A lamp hangs on two 25 mm aluminium tubes that reach forward over a machine's head. Each tube needs a support at the point where it leaves the head. That makes 80 a year.

The support stands on the head's level lid, 3 mm aluminium, and can be screwed on only from beneath it. Above the support's middle the tube's axis is 73 mm over the lid, and it falls toward the rear by 7.5 degrees. Extruded tubes vary, so allow 0.3 mm a side.

The lamp is in front of this point and the tube is held down behind it, so the tube always presses downward: about 45 N at rest, and 250 N when someone pulls on the lamp. It's in full view.

Because the tube only ever presses down, it needs no cap or clamp. An open saddle is enough.

I make the support from 40 x 20 mm 6061-T6 bar. The foot is sawn at 7.5 degrees, which puts the block square to the tube while it stands flat on the lid. The saddle is milled to 25.6 mm diameter, and the block ends 4 mm below the bore's middle. That leaves a trough almost 9 mm deep, which holds the tube sideways, with about 8 mm of metal on each side.

Two M5 threads, 22 mm apart and 11 mm deep, take screws from under the lid. They enter upright, at a right angle to the lid and not to the block, so their heads bear flat. Strength isn't in question: 250 N on 800 mm² is 0.3 MPa. The 40 mm width gives a steady foot.

The part in OpenSCAD (millimetres):

```openscad
// Strut. The origin is the middle of the saddle's bore, y runs back along the tube and z is square to it, so the lid's plane lies 7.5 degrees aslant here.

$fn = 96;
eps = 0.01;

SIDES = [1, -1];  // right, then left
PITCH = 0.8;  // metric coarse thread, M5

HEAD_Z = 1702;
FRONT_LAMP_Z = 1785;
FRONT_LAMP_TILT = 36;
HANGER_EYE = [68, 28];
BOOM_D = 25;
BOOM_SLOPE = 7.5;
BOOM_Z = FRONT_LAMP_Z + HANGER_EYE[0] * sin(FRONT_LAMP_TILT) + HANGER_EYE[1] * cos(FRONT_LAMP_TILT);  // at the rod that carries the lamp
STRUT_AT = 554;
BOOM_PLAY = 0.3;  // a side, for the tube as extruded (EN 755-8)
SADDLE_DROP = 4;
BOOM_BORE = BOOM_D + 2 * BOOM_PLAY;
STRUT_W = 40;
STRUT_T = 20;
BOOM_SCREW_X = 11;

// How far the strut at that place on the tube reaches below the middle of its bore, to stand at that height.
// The tube lies on the bottom of the bore, so the bore's middle is BOOM_PLAY above the tube's.
function boom_foot(at, z) =
    (BOOM_Z + BOOM_PLAY * cos(BOOM_SLOPE) - at * sin(BOOM_SLOPE) - z) / cos(BOOM_SLOPE);

// A blind thread, upwards from z = 0; the core hole runs three pitches further.
module tapped(m, depth) {
    translate([0, 0, -eps]) {
        cylinder(d = m, h = depth + eps);
        cylinder(d = m - PITCH, h = depth + 3 * PITCH + eps);
    }
}

foot = boom_foot(STRUT_AT, HEAD_Z);
rise = STRUT_T / 2 * tan(BOOM_SLOPE);  // of the slanting foot, from its middle to its back

difference() {
    // the post, drawn from the side
    rotate([90, 0, 90])
        linear_extrude(STRUT_W, center = true)
            polygon([
                [-STRUT_T / 2, -foot - rise],
                [STRUT_T / 2, -foot + rise],
                [STRUT_T / 2, -SADDLE_DROP],
                [-STRUT_T / 2, -SADDLE_DROP]
            ]);

    // the saddle
    rotate([90, 0, 0])
        cylinder(d = BOOM_BORE, h = STRUT_T + 2 * eps, center = true);

    // upright screws into the foot
    translate([0, 0, -foot])
        rotate([BOOM_SLOPE, 0, 0])
            for (s = SIDES)
                translate([s * BOOM_SCREW_X, 0, 0])
                    tapped(5, 11);
}
```
